Four spray nozzles hang under a crop-spraying drone, each at the lower end of an upright rod. This piece joins nozzle to rod.

- Rod: 14 mm outside, 1 mm wall, cut square. A 6 mm hose comes down inside it.
- Nozzle: flat top with two M3 threads, 5 mm deep and 25 mm apart. Its inlet stands 6 mm above that face, 11 mm across, and the hose is pushed into it.
- The nozzle weighs 43 g and must hang in line with the rod. It is changed in the field; the rod is not.
- Knocks from the crop come from the side. The rod's mounting gives way before anything should break here.
- Wetted by pesticide every day.
- Yearly need: 8,000.

Small, wet and needed in thousands: I mould it in PA6-GF30, drawn straight along the rod, so the tool needs no slides.

The rod is bonded into a socket 23 mm deep. The socket is 14.1 mm wide at its floor and opens by 0.6° a side, which gives draft and room for adhesive at the mouth. That depth, over one and a half diameters, keeps the nozzle in line and spreads a side knock.

The rod stops on a shoulder 7 mm above the nozzle's face, 1 mm clear of the inlet. A 12 mm passage through the shoulder lets inlet and hose through. The flange is 3 mm thick, so an M3 x 8 screw uses all 5 mm of the nozzle's thread. Its two lugs carry 3.2 mm holes far enough from the 18.6 mm barrel for the screw heads to sit flat, and two screws free the nozzle.

The model, in CadQuery:

```python
"""Nozzle holder."""

import math
import cadquery as cq

ROD_D = 14
ROD_L = 183
ROD_TOP = -40
NOZZLE_Z, NOZZLE_SCREW = ROD_TOP - ROD_L - 7, 12.5


def tan(degrees):
    return math.tan(math.radians(degrees))


def nozzle_flange():
    slot = cq.Workplane("XY").slot2D(2 * NOZZLE_SCREW + 7, 7, 90).extrude(3)
    return (
        cq.Workplane("XY")
        .circle(10)
        .extrude(3)
        .union(slot)
        .faces(">Z")
        .workplane(origin=(0, 0, 3))
        .rarray(1, 2 * NOZZLE_SCREW, 1, 2)
        .hole(3.2)
    )


seat = ROD_TOP - ROD_L - NOZZLE_Z
outer_r = (ROD_D + 4.6) / 2
rod_r = (ROD_D + 0.1) / 2
outlet_r = (ROD_D - 2) / 2

socket = (
    cq.Workplane("XZ")
    .polyline([(0, 0), (outer_r, 0), (outer_r - 30 * tan(0.6), 30), (0, 30)])
    .close()
    .revolve(360, (0, 0), (0, 1))
)
bore = (
    cq.Workplane("XZ")
    .polyline([
        (0, 0),
        (outlet_r, 0),
        (outlet_r - seat * tan(1), seat),
        (rod_r, seat),
        (rod_r + 24 * tan(0.6), seat + 24),
        (0, seat + 24),
    ])
    .close()
    .revolve(360, (0, 0), (0, 1))
)

result = nozzle_flange().union(socket).cut(bore)
```
